- Holds an action camera on a quadcopter's roof plate. 500 a year, without tooling.
- Datum: on the roof, below the camera's clamp axis, x to the tail.
- The camera has two tongues, 3 mm thick and 3 mm apart, rounded to 15 mm, clamped by an M5 x 25 screw from the right.
- M3 points in the roof: (-18.5, ±12) and (24, 0). Heads are 1.65 mm high; tighten to 0.15 N m.
- A lens swings through a roof notch 16 mm wide, ahead of x = -7.5. Keep it open.
- Behind x = 28 a battery lies 3 mm above the roof and may overhang forwards.
- A hand pulls the camera straight up with 100 N.

The 100 N divides by levers: 44 N on the rear screw and 28 N on each front one. I print the mount in PA12 powder, since the fork, the boss and the ears round the lens notch would make a costly mould.

The ears are 1.6 mm thick at the front screws and thicken to 2.8 mm from 3 mm behind them. Where they start to thicken, 28 N x 3 mm on a 6.9 mm width gives 29 MPa, the highest stress I find; it should be pulled in a test. The rear screw sits in a pocket on 1.2 mm, so its head ends 2.85 mm up, below the battery.

The fork's gaps are 3.3 mm for the 3 mm tongues. Its middle prong is 2.7 mm thick, since a 3 mm one would have no play between tongues 3 mm apart. So the fork leaves each tongue 0.15 mm on either side. Its axis is 11 mm up, which leaves 0.7 mm under their round ends. Nylon threads would wear, so a boss on the left takes a flanged M5 brass insert. The clamp pulls its flange into the boss.

The model, in CadQuery:

```python
"""Action mount. Origin under the fork's axis, on the top plate."""

import math
import cadquery as cq

M3 = 3
NOSE_POST = (-79, 12)
HEAD_POCKET = 6.3  # for an M3 button head
PRINT_PLAY = 0.3
FORK_X, FORK_Z, FORK_R = -60.5, 11, 6  # action camera fork, GoPro standard: 3 mm tongues, 3 mm apart, M5
FORK_MID, FORK_GAP, FORK_LEFT, FORK_RIGHT = 2.7, 3.3, -10.2, 8.8  # 0.15 of play on either side of each tongue
MOUNT_T, EAR_T, EAR_RAMP = 2.8, 1.6, (3, 5)
FORK_SIDE = [(-7.5, 0, 0), (-FORK_R, 5, 8), (-FORK_R, FORK_Z + FORK_R, FORK_R), (FORK_R, FORK_Z + FORK_R, FORK_R), (FORK_R + 0.5, 4, 6.5), (16, MOUNT_T, 0), (16, 0, 0)]
BUTTRESS = [(-7.5, MOUNT_T, 0), (-4, MOUNT_T + 1.2, 2.5), (-4, FORK_Z, 0), (4, FORK_Z, 0), (4, MOUNT_T, 0)]
BUTTRESS_Y = -14.5
MOUNT_SCREW_X, SPINE_SEAT, BOSS_D, BOSS_Y = -36.5, 1.2, 11.4, -15.7
MOUNT_HALF = [(-7.5, 0, 0), (-7.5, 8, 7.5), (-21.8, 8.6, 3.2), (-21.8, 15.3, 3.3), (5.5, 15, 2), (7.5, FORK_RIGHT, 0), (18.5, FORK_RIGHT, 3), (20.5, 4.3, 3), (28.3, 4.3, 4.2), (28.3, 0, 0)]
M5_CLEAR = 5.3
INSERT_FLANGE, INSERT_RIM, INSERT_L = 8, 1, 8
INSERT_HOLE = 6.4


def pair(x, y):
    return [(x, -y), (x, y)]


def flipped(corners):
    return [(x, -y, r) for x, y, r in reversed(corners)]


def both_sides(half):
    """The whole outline from its +y half. Sharp points on the centre line only mark where the half ends."""
    return [c for c in half if c[1] or c[2]] + flipped([c for c in half if c[1]])


def outline(plane, corners):
    """A closed wire on a workplane from corners (x, y, radius): straight lines and tangent arcs."""
    points, wire = [cq.Vector(x, y) for x, y, _ in corners], plane
    for k, (_, _, radius) in enumerate(corners):
        at = start = points[k]
        if radius:
            back, on = (points[k - 1] - at).normalized(), (points[(k + 1) % len(points)] - at).normalized()
            half = back.getAngle(on) / 2
            start = at + back * (radius / math.tan(half))
            middle = at + (back + on).normalized() * (radius / math.sin(half) - radius)
            end = at + on * (radius / math.tan(half))
        wire = wire.lineTo(start.x, start.y) if k else wire.moveTo(start.x, start.y)
        if radius:
            wire = wire.threePointArc((middle.x, middle.y), (end.x, end.y))
    return wire.close()


nose, tail = NOSE_POST[0] - FORK_X, MOUNT_SCREW_X - FORK_X

mount = outline(cq.Workplane("XY"), both_sides(MOUNT_HALF)).extrude(MOUNT_T)

# the seats of the front screws
seats = (
    cq.Workplane("XZ")
    .polyline([(2 * nose, EAR_T), (nose + EAR_RAMP[0], EAR_T), (nose + EAR_RAMP[1], MOUNT_T), (2 * nose, MOUNT_T)])
    .close()
    .extrude(2 * NOSE_POST[1], both=True)
)
mount = mount.cut(seats)

fork = outline(cq.Workplane("XZ", origin=(0, FORK_RIGHT, 0)), FORK_SIDE).extrude(FORK_RIGHT - FORK_LEFT)

# the insert's boss on its buttress
boss = cq.Workplane("XZ", origin=(0, FORK_LEFT, FORK_Z)).circle(BOSS_D / 2).extrude(FORK_LEFT - BOSS_Y)
buttress = outline(cq.Workplane("XZ", origin=(0, FORK_LEFT, 0)), BUTTRESS).extrude(FORK_LEFT - BUTTRESS_Y)
mount = mount.union(fork).union(boss).union(buttress)

gaps = (
    cq.Workplane("XY", origin=(0, 0, MOUNT_T))
    .pushPoints(pair(0, (FORK_MID + FORK_GAP) / 2))
    .box(6 * FORK_R, FORK_GAP, 3 * FORK_R, centered=(True, True, False))
)
mount = mount.cut(gaps)

for diameter, depth in [
    (M5_CLEAR, FORK_RIGHT - BOSS_Y),
    (INSERT_HOLE, INSERT_L + 1),  # with room for the melt
    (INSERT_FLANGE + PRINT_PLAY, INSERT_RIM),
]:
    mount = mount.cut(cq.Workplane("XZ", origin=(0, BOSS_Y, FORK_Z)).circle(diameter / 2).extrude(-depth))

screws = (
    cq.Workplane("XY")
    .pushPoints(pair(nose, NOSE_POST[1]) + [(tail, 0)])
    .circle((M3 + PRINT_PLAY) / 2)
    .extrude(MOUNT_T)
)
head = cq.Workplane("XY", origin=(tail, 0, SPINE_SEAT)).circle(HEAD_POCKET / 2).extrude(MOUNT_T)

result = mount.cut(screws).cut(head)
```
